Sample racks slide into an analyzer side by side, like narrow drawers. This part is the handle on a rack's front.

- Datum: the underside of the rack's foot, and the rack's upright front face.
- Two holes in that face, 63 and 81 mm up on the centreline, take 2.9 x 9.5 mm tapping screws from behind, through 1.9 mm of plastic at the lower and 1.6 mm at the upper.
- Above the foot, that face is at most 16 mm wide, and it ends 86 mm up.
- Racks stand 26 mm apart, centre to centre.
- Pushed home, the handle's rear overlaps walls that are 4 mm high and leave a lane only 22.6 mm wide.
- The machine's shut lid ends 94 mm above the datum. Racks must pass under it.
- One finger pulls the rack out. A user may tug with 50 N when it is locked.
- Wiped with disinfectant.
- 1,500 a year, and 300 more in a second colour.

With 1,800 a year from one small tool, moulded ABS is right, and a change of colour costs nothing but a purge. The handle is a hollow shell with 2 mm walls, open at the rear. The rack's upright alone would leave about 2 mm open at each side and 4 mm at the top, where spills and disinfectant run in and can't be wiped out. So a 1 mm ABS plate lies behind it, 0.2 mm inside its outline so as not to stand proud, with holes for the two screws, and is cemented to the rim all round. The screws alone sit too near the top to keep the seam tight.

It is 23.5 mm wide, which leaves 2.5 mm to its neighbour. That is wider than the lane, so it starts 4.5 mm up, just above the lane's walls. It ends at 92 mm, under the lid.

At 73 mm the front steps out by 8 mm, and a finger presses up under this lip to draw the rack out. The step rises 0.3 mm over its depth, about 2° of draft, so the tool opens straight forward without a slide. For the same reason the finger holds by friction alone, which is to be tested. The sides taper by 1°.

The lip lies between the two screws, so they would share a straight pull about evenly. But the finger also presses up, about 26 mm ahead of the rack's face with the plate between. With friction of 0.5, and the step's 2° against the finger, a tug of 50 N takes 110 N upward, and the lower screw then bears up to (110 x 26 + 50 x 8) / 18, about 180 N. Behind the plate, and without the screw's point, some 4 mm of full thread hold this at 5 MPa of shear, where ABS bears 20 MPa or more. Each screw has a boss that runs through to the front wall, with a tapered pilot hole of about 2.4 mm, 9 mm deep. Beyond the hole the boss is solid and about 6 mm thick, three times the wall, and will leave a sink mark in the front. Deeper holes would cure this, but their core pins would be about 2 mm thick and up to 27 mm long, and the melt would bend them. So the mark stays, and the tool gives the front a fine grain, which hides most of it.

Inside corners are rounded by 1 mm. So are all outer edges but the rear rim's, where the tool parts: left sharp, the lip where the finger presses could cut a glove.

The model, in CadQuery, joins shell and plate in one solid; the tool is made from the shell alone:

```python
"""Rack grip."""

import cadquery as cq

RACK_WALL = 2
GRIP_SCREW_Z = (63, 81)
RACK_FILLET = RACK_WALL / 2
GRIP_W, GRIP_Z, GRIP_LIP = 23.5, (4.5, 92), 73
PLATE_T, PLATE_INSET, PLATE_HOLE = 1, 0.2, 3.4  # ABS sheet, cemented to the shell's rim


def grip_body(inset, past=0):
    """The rack's grip as a full body; it grows from y = 0 toward the front."""
    (z0, z1), e = GRIP_Z, inset
    side = (
        cq.Workplane("YZ")
        .moveTo(-14 + 1.2 * e, z0)
        .threePointArc((-27 + e, 42), (-21 + 1.1 * e, GRIP_LIP + e))
        .lineTo(-29 + e, GRIP_LIP + 0.3 + e)
        .threePointArc((-29 + e, 84), (-24 + 1.2 * e, z1))
        .lineTo(5, z1)
        .lineTo(5, z0)
        .close()
        .extrude(GRIP_W, both=True)
    )
    return (
        cq.Workplane("XZ", origin=(0, past, (z0 + z1) / 2))
        .rect(GRIP_W - 2 * e, z1 - z0 - 2 * e)
        .extrude(40, taper=1)
        .intersect(side)
    )


def make_grip_shell():
    """The moulding, with its rim at y = 0. The tool gives its front a fine grain, which hides most of the bosses' sink marks."""
    grip = grip_body(0).cut(grip_body(RACK_WALL, 1))
    for z in GRIP_SCREW_Z:
        grip = grip.union(cq.Workplane(obj=cq.Solid.makeCone(2.9, 3.2, 32, cq.Vector(0, 0, z), cq.Vector(0, -1, 0))))
    grip = grip.intersect(grip_body(0))

    # the sharp hollow corners: the cavity's, the bosses' feet and the one under the lip
    grip = (
        grip.edges(cq.selectors.BoxSelector((-10.5, -28.5, 5.5), (10.5, -0.1, 91)))
        .filter(lambda edge: abs(edge.Center().x) > 5 or edge.Center().y < -20 or edge.Center().z < 10)
        .fillet(RACK_FILLET)
    )

    hollow = cq.Vector(0, -21, GRIP_LIP)  # under the lip, round by now
    grip = (
        grip.edges()
        .filter(
            lambda edge: abs(edge.startPoint().x) > GRIP_W / 2 - 1
            and edge.Center().y < -0.1
            and (edge.Center() - hollow).Length > 2
        )
        .fillet(RACK_FILLET)  # all but the rear rim's
    )

    for z in GRIP_SCREW_Z:
        grip = grip.cut(cq.Workplane(obj=cq.Solid.makeCone(1.15, 1.225, 9, cq.Vector(0, -9, z), cq.Vector(0, 1, 0))))
    return grip


def make_rack_grip():
    """The shell, and behind it the plate that closes it and lies on the rack's face."""
    (z0, z1), e = GRIP_Z, PLATE_INSET
    holes = cq.Workplane("XZ").pushPoints([(0, z) for z in GRIP_SCREW_Z]).circle(PLATE_HOLE / 2).extrude(PLATE_T)
    plate = (
        cq.Workplane("XZ", origin=(0, 0, (z0 + z1) / 2))
        .rect(GRIP_W - 2 * e, z1 - z0 - 2 * e)
        .extrude(PLATE_T)
        .edges("|Y")
        .fillet(RACK_FILLET)
        .cut(holes)
    )
    return make_grip_shell().translate((0, -PLATE_T, 0)).union(plate)


result = make_rack_grip()
```
